This is the last gear of a toy robot's wheel drive. It runs free on a 3 mm steel axle and passes its torque to a spring clutch that is fixed on that axle.

Take the gear's clutch-side face as z 0, with z positive into the gear.
- Driving pinion: 10 teeth, module 0.5, 20°, shifted outward by 0.3 module. Its axis is 14.5 mm away, its teeth reach from z −0.4 to 2.2 mm, and it is nylon. The ratio is 4.8.
- Clutch: lies between z 0.15 and 2.15 mm. Its arms reach radius 8.8 mm. Four noses at 75°, 105°, 255° and 285° spring out to radius 9.55 mm, with flanks at 30° to the circle.
- The case's inner wall is at z 3.8 mm.

The clutch must catch again quickly after slipping, and slips at 80 N mm either way. Speed is 137 rpm, greased and enclosed. We use 200,000 a year.

A ratio of 4.8 on ten teeth means 48 teeth. They are shifted inward by 0.3 module to suit the pinion, which keeps the centre distance at 14.5 mm. Acetal runs well against nylon and on a bare steel axle, and moulding gives the teeth and pocket in one shot. The gate sits on the flat face, away from the teeth.

The gear is 3.5 mm thick. An 18 mm pocket, 2.3 mm deep, takes the clutch inside the gear's own width and leaves a 1.2 mm floor that runs on the axle with a 3.15 mm bore.

Twelve notches, 30° apart, let all four noses drop in together, and the clutch catches again after at most a twelfth of a turn. Their bottoms lie at radius 9.65 mm, 1.55 mm inside the tooth roots.

At slip a tooth carries 80 / 12 = 6.7 N. Over 2.2 mm of mesh, with a form factor of 0.4, that is 6.7 / (2.2 × 0.5 × 0.4) = 15 MPa.

The part in build123d (millimetres):

```python
"""Output gear."""

import math
from build123d import *

DRAFT = 1.2
MODULE, PRESSURE_ANGLE, SHIFT, BACKLASH = 0.5, 20, 0.3, 0.07
PINION_TEETH = 10
OUTPUT_TEETH = 48
AXLE_BORE = 3.15
CLUTCH_R = 9
CLUTCH_NOTCHES = 12
CLUTCH_WIDE = 2
CLUTCH_SWEEP = 75
CLUTCH_BITE = 0.55
CLUTCH_RAMP = 30


def toward(start, length, angle):
    return start[0] + length * math.cos(math.radians(angle)), start[1] + length * math.sin(math.radians(angle))


def tan(angle):
    return math.tan(math.radians(angle))


def spot(axis, at, along):
    return Vector({"X": (along, *at), "Y": (at[0], along, at[1]), "Z": (*at, along)}[axis])


def normals(outline):
    """The outward normal of the edge that leaves each corner."""
    edges = list(zip(outline, [*outline[1:], outline[0]]))
    way = math.copysign(1, sum(a[0] * b[1] - a[1] * b[0] for a, b in edges))
    return [(way * (b[1] - a[1]) / math.dist(a, b), way * (a[0] - b[0]) / math.dist(a, b)) for a, b in edges]


def grown(outline, by):
    out = normals(outline)
    mitres = [(a[0] + b[0], a[1] + b[1], 1 + a[0] * b[0] + a[1] * b[1]) for a, b in zip([out[-1], *out], out)]
    return [(u + by * du / k, v + by * dv / k) for (u, v), (du, dv, k) in zip(outline, mitres)]


def pad(axis, outline, start, end, draft=DRAFT):
    """An outline extruded along an axis; it narrows by the draft, or widens if that is negative."""
    near = [spot(axis, p, start) for p in outline]
    far = [spot(axis, p, end) for p in grown(outline, -abs(end - start) * tan(draft))]
    rings = [near, far, *([near[k - 1], near[k], far[k], far[k - 1]] for k in range(len(near)))]
    return Solid(Shell([Face(Wire.make_polygon(ring)) for ring in rings])).fix()


def post(axis, at, d, start, end, draft=0.0):
    """A round boss or hole along an axis, d across at its start."""
    plane, long = Plane(spot(axis, at, start), z_dir=spot(axis, (0, 0), end - start)), abs(end - start)
    return Solid.make_cone(d / 2, d / 2 - long * tan(draft), long, plane) if draft else Solid.make_cylinder(d / 2, long, plane)


def spur(teeth, start, end):
    """Involute teeth along z with one tooth on +x; pinions are shifted out and their wheels in."""
    shift = SHIFT if teeth == PINION_TEETH else -SHIFT
    pitch = MODULE * teeth / 2
    base, tip, root = pitch * math.cos(math.radians(PRESSURE_ANGLE)), pitch + MODULE * (0.95 + shift), pitch - MODULE * (1.3 - shift)
    involute = lambda r: math.degrees(math.sqrt(max(r * r / base**2 - 1, 0)) - math.acos(min(base / r, 1)))
    half = lambda r: math.degrees((MODULE * (math.pi / 2 + 2 * shift * tan(PRESSURE_ANGLE)) - BACKLASH) / (2 * pitch)) + involute(pitch) - involute(r)
    flank, edges = (root, (max(root, base) + tip) / 2, tip), []
    for k in range(teeth):
        at = lambda r, way, step=0: Vector(*toward((0, 0), r, 360 * (k + step) / teeth + way * half(r)), start)
        edges += [Edge.make_three_point_arc(*(at(r, -1) for r in flank)), Edge.make_line(at(tip, -1), at(tip, 1))]
        edges += [Edge.make_three_point_arc(*(at(r, 1) for r in flank[::-1])), Edge.make_line(at(root, 1), at(root, -1, 1))]
    return Solid.extrude(Face(Wire(edges)), (0, 0, end - start))


def clutch_nose(grow):
    """A blunt wedge on +x, with its flanks at the ramp's angle."""
    tip, foot = CLUTCH_R + CLUTCH_BITE + grow, CLUTCH_R - 0.3
    half = 0.2 + (tip - foot) / tan(CLUTCH_RAMP)
    return [(foot - 0.8, -half), (foot, -half), (tip, -0.2), (tip, 0.2), (foot, half), (foot - 0.8, half)]


with BuildPart() as gear:  # runs loose on the axle and drives it through the clutch
    add(spur(OUTPUT_TEETH, 0, 3.5))
    add(post("Z", (0, 0), 2 * CLUTCH_R, 0, CLUTCH_WIDE + 0.3), mode=Mode.SUBTRACT)
    add([Rot(0, 0, CLUTCH_SWEEP + 360 * k / CLUTCH_NOTCHES) * pad("Z", clutch_nose(0.1), 0, CLUTCH_WIDE + 0.3, 0) for k in range(CLUTCH_NOTCHES)], mode=Mode.SUBTRACT)
    add(post("Z", (0, 0), AXLE_BORE, 0, 4), mode=Mode.SUBTRACT)

result = gear.part
```
